The middle housing of a fanless servo motor holds the stator, joins two end castings and sheds about 240 W to still air. Positions are from its front face and the motor axis.

- End castings: joint faces 157 apart; spigots 153 (front) and 157 (rear), each 7 long. Four M10 screws enter each end by about 23, on a 184 circle at 30, 120, 210 and 300 degrees, anticlockwise from the right as seen from behind.
- Stator: steel, 155 diameter, 105 long, starting at 24. It must not turn under 71.1 N m at 100 °C.
- Behind the front casting, M12 bolts with 24 washers lie on the diagonals of a 200 circle.
- On top, a flat 89 above the axis takes a 49 square pedestal centred at 121, with four M4 screws 16 along by 30 across, and an earth screw M4 at 108.
- A lead bush, 14.2 long by 20.2 wide, enters the bore at 132.
- Stay within 180 square. IP67. 4,000 a year.

Straight fins along the axis suit an extrusion in 6063, sawn and trued to 157 mm. The fins are 3 mm thick at 7.6 pitch, on both sides and the underside; the top stays flat for the pedestal. The gaps are shallow beside the M10 threads, to leave metal there. About 5 mm of wall remains round the stator.

The frame alone misses the 240 W by about 130. At 100 °C in air of 40 °C, convection takes about 5 W/m²K from 0.19 m² of skin and fins, and radiation about 8 W/m²K from the 0.11 m² outline, which makes 110 W. The skin is painted black for that; bare, it radiates only about 1 W/m²K, and the sum falls to 64 W. The 180 square leaves no room for fins that would double this.

So the other 130 W leave through the front casting, and I rate the motor on a painted aluminium plate of at least 500 x 500 x 20, open to the air on both sides and bare under the motor. Its free 0.47 m² gives off about 11 W/m²K, so 130 W warm it by 25 K, to 65 °C. I estimate another 20 K for the way through frame, joints and front casting, which asks for 85 °C at the frame, and it has 100. The frame's end faces stay bare for this, and I ask the front casting's designer to keep its joint and mounting faces bare too. The lead engineer must see that the data sheet names the plate beside the rating. A machine face that carries off as much also serves; without either, the rating must come down.

The corners are cut back so that 13 mm is free from each M12 centre, against a washer radius of 12.

The stator seat is bored to 154.75, which is 0.25 tight. Aluminium outgrows steel by 0.14 at 100 °C, so 0.11 of grip remains, which I estimate holds twelve times the peak torque. The 153 front register leaves a shoulder at 24 that stops the stack, while the 157 rear register lets it pass. The shrink fit swells the frame and draws it out of round, so both registers and the rear face keep 0.3 of stock until the stator is in. They are then cut to the drawn size, and the front face is skimmed, all true to the stator's bore. The model shows the finished sizes, and has neither this stock nor the paint.

The window is 16 x 21, with rounded corners. The M4 holes on top are blind, so no water reaches the bore through them.

The part in CadQuery (millimetres):

```python
"""Frame. z runs rearward from its front face, x to the right as seen from behind, and y up.

Names that end in _AT count from the motor's mounting face, which lies FLANGE_T ahead of the frame's front face.

The skin is painted, but the bore, both end faces and the earth screw's seat stay bare; the front face passes 130 W to the front casting.
"""

import math
import cadquery as cq

FLANGE_T = 18
BOLT_PCD = 184
BOLT_ANGLE = 30
REGISTER_L = 7
FRONT_REGISTER = 153
REAR_REGISTER = 157
LEAD_IN = 0.5
FRAME_L, FRAME_HALF, SHOULDER, CORNER = 157, 89, 55, 68
FIN_PITCH, FIN_T, FIN_GAPS, FIN_ROOT_R, FIN_DEEP, FIN_SHALLOW = 7.6, 3, 14, 82.5, 11, 2.8
STRIP_HALF, TRACK_W, TRACK_DEEP = 28.5, 5, 3
FLUTE_PITCH, FLUTE_W, FLUTE_DEEP = 1.6, 1, 0.45
WINDOW_AT, WINDOW_L, WINDOW_W, WINDOW_R, WINDOW_DEEP = 150, 16, 21, 4.5, 14  # way for the leads
STATOR_AT = 42
STATOR_OD = 155
SHRINK_FIT = 0.25  # the frame goes on at 170 C; at 100 C it is still 0.11 tight, and holds twelve times the peak torque
POWER_AT = 139
PEDESTAL_SCREWS = (16, 30)
EARTH_STUD = (13, 0)
BOLT_THREAD = (10, 27, 33)
PEDESTAL_THREAD = (4, 8.5, 10)
EARTH_THREAD = (4, 7.5, 9)
TAP_DRILL = {3: 2.5, 4: 3.3, 5: 4.2, 10: 8.5, 12: 10.2}


def polar(r, angle):
    return r * math.cos(math.radians(angle)), r * math.sin(math.radians(angle))


def circle_of(pcd, count, start=0):
    return [polar(pcd / 2, start + 360 * k / count) for k in range(count)]


def corners(w, h, x=0, y=0):
    return [(x + a * w / 2, y + b * h / 2) for a, b in ((1, 1), (-1, 1), (-1, -1), (1, -1))]


QUARTERS = [cq.Location((0, 0, 0), (0, 0, 90 * k)) for k in range(4)]
BOLTS = circle_of(BOLT_PCD, 4, BOLT_ANGLE)
FIN_GAP_YS = [FIN_PITCH * (k - (FIN_GAPS - 1) / 2) for k in range(FIN_GAPS)]


def turned(points):
    """A half section of (radius, z) points, revolved about z."""
    return cq.Workplane("XZ").polyline(points).close().revolve(360, (0, 0, 0), (0, 1, 0))


def on_top(y):
    """The plane at height y over the axis; its x points forward and its y to the left as seen from behind."""
    return cq.Plane(origin=(0, y, 0), xDir=(0, 0, -1), normal=(0, 1, 0))


def copies(tool, places):
    """The tool, repeated at each of the places."""
    return cq.Workplane(obj=cq.Compound.makeCompound([tool.val().moved(place) for place in places]))


def blind_hole(d, depth, thread=0, thread_depth=0):
    """A drilled hole down from z = 0 with a 140 degree point; its thread is drawn at the major diameter."""
    mouth = [(thread / 2, 0), (thread / 2, -thread_depth), (d / 2, -thread_depth)] if thread else [(d / 2, 0)]
    return turned([(0, 0), *mouth, (d / 2, -depth), (0, -depth - d / 2 * math.tan(math.radians(20)))])


def tapped(size, thread_depth, depth):
    return blind_hole(TAP_DRILL[size], depth, size, thread_depth)


def frame_blank():
    """A square with notched corners, which leave room for the mounting bolts."""
    quarter = [(FRAME_HALF, SHOULDER), (CORNER, SHOULDER), (SHOULDER, CORNER), (SHOULDER, FRAME_HALF)]
    outline = [(turn * cq.Location((x, y, 0))).toTuple()[0][:2] for turn in QUARTERS for x, y in quarter]
    return cq.Workplane("XY").polyline(outline).close().extrude(FRAME_L).edges("|Z").fillet(1)


def fin_gaps():
    gap = FIN_PITCH - FIN_T
    centres = []
    for y in FIN_GAP_YS:
        beside_bolt = abs(y) + gap / 2 > BOLTS[0][1] - 8
        root = FRAME_HALF - FIN_SHALLOW if beside_bolt else max(math.sqrt(FIN_ROOT_R**2 - y**2), FRAME_HALF - FIN_DEEP)
        centres.append((root + FIN_DEEP, y))
    return cq.Workplane("XY").pushPoints(centres).slot2D(2 * FIN_DEEP, gap).extrude(FRAME_L)


def is_fin_tip(edge):
    x, y = abs(edge.Center().x), abs(edge.Center().y)
    return min(x, y) < SHOULDER - 2 and abs(max(x, y) - FRAME_HALF) < 0.01


def flutes(a, b):
    """Places for the fine grooves along the straight from a to b."""
    a, b = cq.Vector(*a), cq.Vector(*b)
    count, way = int((b - a).Length / FLUTE_PITCH), (b - a).normalized()
    angle = math.degrees(math.atan2(way.y, way.x))
    return [cq.Location((a + b) * 0.5 + way * (FLUTE_PITCH * (k - (count - 1) / 2)), (0, 0, angle)) for k in range(count)]


FRAME_BORE = [(FRONT_REGISTER / 2 + LEAD_IN, 0), (FRONT_REGISTER / 2, 1.5), (FRONT_REGISTER / 2, STATOR_AT - FLANGE_T), ((STATOR_OD - SHRINK_FIT) / 2, STATOR_AT - FLANGE_T),
              ((STATOR_OD - SHRINK_FIT) / 2, FRAME_L - REGISTER_L - 4), (REAR_REGISTER / 2, FRAME_L - REGISTER_L - 1), (REAR_REGISTER / 2, FRAME_L - 1.5), (REAR_REGISTER / 2 + LEAD_IN, FRAME_L)]

frame = frame_blank()
gaps = fin_gaps()
for side in (0, 180, 270):  # fins on both sides, and on the underside
    frame = frame.cut(gaps.rotate((0, 0, 0), (0, 0, 1), side))
frame = frame.edges("|Z").filter(is_fin_tip).fillet(0.45)

tracks = (
    cq.Workplane("XY")
    .pushPoints([(side * (STRIP_HALF + TRACK_W / 2), FRAME_HALF) for side in (1, -1)])
    .rect(TRACK_W, 2 * TRACK_DEEP)
    .extrude(FRAME_L)
    .edges("|Z")
    .fillet(1)
)
frame = frame.cut(tracks)

notch = flutes((FRAME_HALF - 1, SHOULDER), (CORNER + 1, SHOULDER)) + flutes((CORNER - 0.5, SHOULDER + 0.5), (SHOULDER + 0.5, CORNER - 0.5)) + flutes((SHOULDER, CORNER + 1), (SHOULDER, FRAME_HALF - 1))
tops = [place for side in (1, -1) for place in flutes((side * (STRIP_HALF + TRACK_W + 0.5), FRAME_HALF), (side * (SHOULDER - 4), FRAME_HALF))]
flute = (
    cq.Workplane("XY")
    .polyline([(FLUTE_W / 2, 0), (0, FLUTE_DEEP), (-FLUTE_W / 2, 0), (0, -FLUTE_DEEP)])
    .close()
    .extrude(FRAME_L)
)
frame = frame.cut(copies(flute, [quarter * place for quarter in QUARTERS for place in notch] + tops))

frame = frame.cut(turned([(0, 0), *FRAME_BORE, (0, FRAME_L)]))
bolt_places = [cq.Location((x, y, z), (turn, 0, 0)) for x, y in BOLTS for z, turn in ((0, 180), (FRAME_L, 0))]
frame = frame.cut(copies(tapped(*BOLT_THREAD), bolt_places))

top = on_top(FRAME_HALF)
window = (
    cq.Workplane(top)
    .center(FLANGE_T - WINDOW_AT, 0)
    .rect(WINDOW_L, WINDOW_W)
    .extrude(-WINDOW_DEEP)
    .edges("|Y")
    .fillet(WINDOW_R)
)
frame = frame.cut(window)

pedestal_places = [cq.Location(top) * cq.Location((x, y, 0)) for x, y in corners(*PEDESTAL_SCREWS, FLANGE_T - POWER_AT)]
earth_place = cq.Location(top) * cq.Location((FLANGE_T - POWER_AT + EARTH_STUD[0], EARTH_STUD[1], 0))
frame = frame.cut(copies(tapped(*PEDESTAL_THREAD), pedestal_places))
frame = frame.cut(copies(tapped(*EARTH_THREAD), [earth_place]))

result = frame
```
